A tube clamp's moving jaw is a pinned stack of 1.1 mm gripping leaves. This part separates them, so that fixed leaves of the same thickness can pass between.

Datum: x towards the fixed jaw, y across. From the drawn position the stack closes by 14.2 mm and opens by 10.5 mm.

- Leave the fixed leaf at least 0.3 mm of play in thickness.
- That leaf has a 90 degree notch, root at x = 10, opening towards this part.
- It also has two horns, y = ±10.7 to ±12.4, that end at x = -7. Outside them it steps out to full width at x = 6.
- The moving notch's root is at x = -10, and the tube must not touch the spacer.
- A thrust piece bears at x = -30.5: ears 20.6 mm wide and 3 mm deep, body 15 mm wide. It pushes and pulls.
- A 4 mm pin passes at (-26.5, 0), with 3 mm spring pins at (-25, ±7).
- The cover plates are 30 mm wide.
- 60,000 a year.

Everything in this outline has to stay clear after 14.2 mm of closing. The nose starts at x = -11.5, behind the moving notch, and its corners are cut at 45 degrees. Fully closed, it sits about 0.6 mm from the fixed notch's flanks.

Each horn runs into a slot 2.3 mm wide. The slot's end, at x = -21.5, closes to -7.3 and stops 0.3 mm short of the horn. The fingers outside the slots end at x = -8.5 and close to 5.7, again 0.3 mm short of the step.

A T-slot at the rear fits the thrust piece with 0.3 mm of play, so this leaf is pushed and pulled with the gripping leaves.

It is 1.5 mm thick, which gives the fixed leaf 0.4 mm of play. Nothing rubs hard on its edges, so it is pierced and blanked from cold-rolled DC01, tumbled and blackened.

The model, in FreeCAD:

```python
"""Sliding spacer leaf."""

import FreeCAD as App
import Part
from FreeCAD import Vector

HOLE_PLAY = 0.1
SPACER_T = 1.5
LEAF_W = 29.6
LEAF_FRONT = -38
APEX = 10  # each 90 degree notch from the axis, as set for 14 mm tube
JAW_CLOSE = 14.2
THROAT, HORN_Y, HORN_X, HORN_ROOT = 10.7, 12.4, -7, 6  # the throat passes the largest flare; horns keep the open stacks meshed
LEAF_PLAY = 0.3
SET_BACK, SPACER_CHAMFER = 1.5, 4  # each spacer ends behind its notch, clear of the other jaw
GUIDE_X = -26.5
GUIDE_D = 4
STACK_PIN_X = -25
STACK_PIN_Y = 7
STACK_PIN_D = 3
SEAT_X, THRUST_PLAY = -30.5, 0.3  # floor and play of the T-slot that takes the thrust piece
THRUST_T = 3
THRUST_W = 15
EAR_W = 20.6
SIDE, TONGUE, CLEAR = LEAF_W / 2, THROAT - LEAF_PLAY, JAW_CLOSE + LEAF_PLAY
SPACER_NOSE = [(APEX + SET_BACK + SPACER_CHAMFER, TONGUE, 1), (APEX + SET_BACK, TONGUE - SPACER_CHAMFER, 1)]
TIP_X = SEAT_X - THRUST_T
LIP_X = TIP_X - THRUST_PLAY
MOUTH_Y = THRUST_W / 2 + THRUST_PLAY
GROOVE_Y = EAR_W / 2 + THRUST_PLAY


def both_sides(half):
    """An outline of corners (x, y, radius), from its half on +y."""
    return half + [(x, -y, r) for x, y, r in reversed(half) if y]


T_SLOT = [(LEAF_FRONT, SIDE, 2.5), (LEAF_FRONT, MOUTH_Y, 0.7), (LIP_X, MOUTH_Y, 0.7), (LIP_X, GROOVE_Y, 0.7), (SEAT_X, GROOVE_Y, 0.7)]
SLIDING_SPACER = both_sides([(-x, y, r) for x, y, r in reversed(SPACER_NOSE)] + [(HORN_X - CLEAR, TONGUE, 0.8), (HORN_X - CLEAR, HORN_Y + LEAF_PLAY, 0.8),
                             (HORN_ROOT - CLEAR, HORN_Y + LEAF_PLAY, 0.8), (HORN_ROOT - CLEAR, SIDE, 0.8)] + T_SLOT)
STACK_PINS = [(STACK_PIN_X, side * STACK_PIN_Y, STACK_PIN_D) for side in (-1, 1)]
SLIDING_HOLES = [(GUIDE_X, 0, GUIDE_D + HOLE_PLAY)] + STACK_PINS

points = [Vector(x, y, 0) for x, y, _ in SLIDING_SPACER]
piece = Part.Face(Part.makePolygon(points + points[:1])).extrude(Vector(0, 0, SPACER_T))

for x, y, radius in SLIDING_SPACER:
    middle = Vector(x, y, SPACER_T / 2)
    corner = min(piece.Edges, key=lambda edge: edge.CenterOfMass.distanceToPoint(middle))
    piece = piece.makeFillet(radius, [corner])

for x, y, d in SLIDING_HOLES:
    piece = piece.cut(Part.makeCylinder(d / 2, SPACER_T, Vector(x, y, 0)))

result = piece
Part.show(result)
```
